Seal a plastic cable cover to the top of a motor against dust and splashes. The metal may reach 100 °C.

Stations run back from the motor's flange; widths are about the centre line.
- The cover's rim runs from 19 to 60.5. It is 24.4 mm wide as far as 48, then tapers to 8.4 mm, with 1.5 mm corner radii.
- Its feet hold it 0.75 mm above the metal. Two, 4.2 mm wide, run from screws at 23.5, 8.7 mm either side, to the edge. The third, at 56.3 in the middle, stays 3.25 mm inside the rim.
- The cable leaves through a gap in the middle of the cover's front edge. Its rubber bush, up to 10 mm wide, fills the gap and presses on the gasket from 19 to 23.
- The metal is two castings. Their joint, filled with sealant, crosses the top at 30.5.
- Wires rise through a window from 30.5 to 41, 17 mm wide, with a tail 7.2 mm wide to 51.
- An earth lug, 5.2 mm across, sits on bare metal at 44, 6.5 mm to one side. A lock washer, 5.5 mm across, lies on it, 0.5 mm above the metal.
- Cover the 2 mm dowel hole at 27, in the middle.

6,000 a year.

With only small screws to squeeze it, the gasket has to be soft, and it sits on hot metal. Silicone sheet does both. The part is flat, so a steel-rule die cuts it.

The sheet is 1 mm thick. The cover's feet stop at 0.75 mm, so it is always squeezed by a quarter, however hard the screws are turned.

The outside follows the cover's rim. Two notches, 4.6 mm wide, let the front feet through with 0.2 mm a side.

Inside, one opening leaves a web of 3.05 mm along the edge. It is 18.3 mm wide, so it clears the 17 mm window. The rear foot stands inside it, so that foot's screw needs sealant under its head. The opening starts only at 28.85. The solid front part keeps the same 3.05 mm web behind the notches, carries the cable's bush and covers the dowel hole, which ends at 28.

At the earth lug a plain opening is too narrow. It ends 9.15 mm from the centre line, but the lug reaches 9.1 and its washer 9.25: the washer overlaps the web by 0.1 mm, and a gasket that lies 0.2 mm off puts rubber under the lug and can spoil the earth. So the opening has a round relief, 7 mm across, about the lug's centre, and the same on the other side, so that the gasket still fits either way up. That leaves 0.75 mm round the washer and a web of 2.2 mm, still wider than the cover's 1.4 mm wall.

CAD program (build123d, mm):

```python
"""Power gasket. X is minus the station, Y runs across from the centre line, and z = 0 lies on the metal."""

from math import atan2, pi, tan
from build123d import *

FRAME = 40
GASKET_T = 1
GASKET_WEB = 3.05
FOOT_W, FOOT_PLAY = 4.2, 0.2  # the screws clamp each cover on feet, which leave its gasket squeezed by a quarter
GASKET_NOTCH_W = FOOT_W + 2 * FOOT_PLAY
POWER_FRONT = -19
POWER_TAPER = -48
POWER_TAIL = -60.5
POWER_W = 24.4
POWER_TAIL_W = 8.4
POWER_SCREWS = [(-23.5, 8.7), (-23.5, -8.7), (-56.3, 0)]
EARTH_SPOT, EARTH_RELIEF_D = (-44, -6.5), 7  # keeps rubber clear of the earth lug and its 5.5 mm lock washer


def power_outline(inset=0.0, radius=1.5):
    slope = atan2((POWER_W - POWER_TAIL_W) / 2, POWER_TAPER - POWER_TAIL)
    shift = inset * tan(slope / 2)
    side = [(POWER_FRONT - inset, POWER_W / 2 - inset), (POWER_TAPER + shift, POWER_W / 2 - inset),
            (POWER_TAIL + inset, POWER_TAIL_W / 2 - inset * tan(pi / 4 - slope / 2))]
    with BuildSketch() as outline:
        Polygon(*side, *[(x, -y) for x, y in side[::-1]], align=None)
        fillet(outline.vertices(), radius)
    return outline.sketch


def screw_slots(screws, width):
    """From each screw beside the cable out past the cover's edge."""
    with BuildSketch() as slots:
        with Locations([(x, y + 3 * y / abs(y)) for x, y in screws if y]):
            SlotCenterToCenter(6, width, rotation=90)
    return slots.sketch


def gasket_outline(outline, screws):
    """A cover's outline, notched for the screws beside the cable."""
    with BuildSketch() as gasket:
        add(outline())
        add(screw_slots(screws, GASKET_NOTCH_W), mode=Mode.SUBTRACT)
    return gasket.sketch


with BuildPart() as gasket:
    extrude(gasket_outline(power_outline, POWER_SCREWS), amount=GASKET_T)
    with BuildSketch() as opening:
        add(power_outline(GASKET_WEB, 1))
        with Locations((POWER_SCREWS[0][0] - GASKET_NOTCH_W / 2 - GASKET_WEB, 0)):
            Rectangle(FRAME, FRAME, align=(Align.MIN, Align.CENTER), mode=Mode.SUBTRACT)
        fillet(opening.vertices().group_by(Axis.X)[-1], 1)
        with Locations([(EARTH_SPOT[0], side * EARTH_SPOT[1]) for side in (-1, 1)]):  # on both sides, so that it fits either way up
            Circle(EARTH_RELIEF_D / 2)
    extrude(amount=GASKET_T, mode=Mode.SUBTRACT)

result = gasket.part
```
